In a turbomolecular pump, two identical bladed rows compress gas between an open first row, with blades at 35°, and flat last rows at 14°; at 1,500 pumps a year that makes 3,000. Each row sits on an aluminium shaft seat of 24.08 mm (+0.021/0) and turns at 60,000 rpm, anticlockwise seen from its outlet side, in high vacuum inside a 104 mm bore. Counting from the row's inlet face, fixed vanes occupy 5.2 to 8 mm, on a plate with a 35.2 mm bore, and the next row starts at 9 mm and must be held at that distance.

Centrifugal load and the narrow space between fixed vanes govern this disc. It is turned from 7075-T6, then its blades are milled on five axes, because they twist.

- **Tips:** 103 mm leaves 0.5 mm to the bore and gives π × 0.103 × 1,000 = 324 m/s.
- **Blades:** 34 stand at 25° at the tip, between the angles of the neighbouring rows, and steepen to about 41° at the 56 mm root. They overlap, so gas has no straight path back along the axis. The narrowest passage is 2.67 mm, enough for a 2.5 mm ball cutter.
- **Height:** 4.5 mm leaves 0.7 mm to the vanes.
- **Stress:** an even blade bears 2,810 × 6,283² × (0.0515² − 0.028²)/2 = 104 MPa at its root. This one is up to 12% larger in section further out, so I allow 117 MPa, about a quarter of yield.
- **Hub:** it is 9 mm long and spaces the next row. At 34 mm across, it clears the fixed plate by 0.6 mm.
- **Bore:** 24 H7 gives at least 0.059 mm of interference.

CAD program (build123d, mm):

```python
"""Middle rotor disc."""

from collections import namedtuple
from math import hypot, radians, tan
from build123d import *

EDGE = 0.5  # usual chamfer
Stage = namedtuple("Stage", "count pitch root_d blades height angle thick vanes vane_angle")
MIDDLE = Stage(count=2, pitch=9, root_d=56, blades=34, height=4.5, angle=25, thick=0.7, vanes=44, vane_angle=28)
ROTOR_D = 103
DISC_BORE = 24
DISC_HUB_D = 34
BLADE_TAPER, BLADE_EDGE = 0.2, 0.2


def turned(outside, inside=None):
    """The solid of revolution between two contours."""
    corners = outside + (inside or [(0, outside[0][1]), (0, outside[-1][1])])[::-1]
    with BuildPart() as body:
        with BuildSketch(Plane.XZ) as section:
            Polygon(*[(d / 2, z) for d, z, *_ in corners], align=None)
            for d, z, size in (c for c in corners if len(c) == 3):
                chamfer(section.vertices().sort_by_distance((d / 2, z, 0))[0], size)
        revolve(axis=Axis.Z)
    return body.part


def ring(d, bore, length, edge=None):
    broken = (edge,) if edge else ()
    return turned(*[[(size, 0, *broken), (size, length, *broken)] for size in (d, bore)])


def disc_contours(stage):
    return ([(ROTOR_D, 0), (ROTOR_D, stage.height), (DISC_HUB_D, stage.height), (DISC_HUB_D, stage.pitch, 0.3)],
            [(DISC_BORE, 0, EDGE), (DISC_BORE, stage.pitch, EDGE)])


stage = MIDDLE

with BuildPart() as blade:
    for radius, thick in ((stage.root_d / 2 - 1, stage.thick), (ROTOR_D / 2 + EDGE, stage.thick - BLADE_TAPER)):
        run = stage.height / tan(radians(stage.angle)) * radius / (ROTOR_D / 2)
        land = thick * hypot(run, stage.height) / stage.height
        blunt = BLADE_EDGE * run / stage.height
        with BuildSketch(Plane.YZ.offset(radius)):
            Polygon((run, 0), (run + land - blunt, 0), (run + land - blunt, BLADE_EDGE), (land, stage.height),
                    (blunt, stage.height), (blunt, stage.height - BLADE_EDGE), align=(Align.CENTER, Align.MIN))
    loft(ruled=True)
    Cylinder(ROTOR_D / 2, 4 * stage.height, rotation=(0, 0, 180), mode=Mode.INTERSECT)
with BuildPart() as disc:
    add(turned(*disc_contours(stage)))
    add(ring(ROTOR_D, stage.root_d, stage.height), mode=Mode.SUBTRACT)
    with PolarLocations(0, stage.blades, 180 / stage.blades):
        add(blade.part)

result = disc.part
```
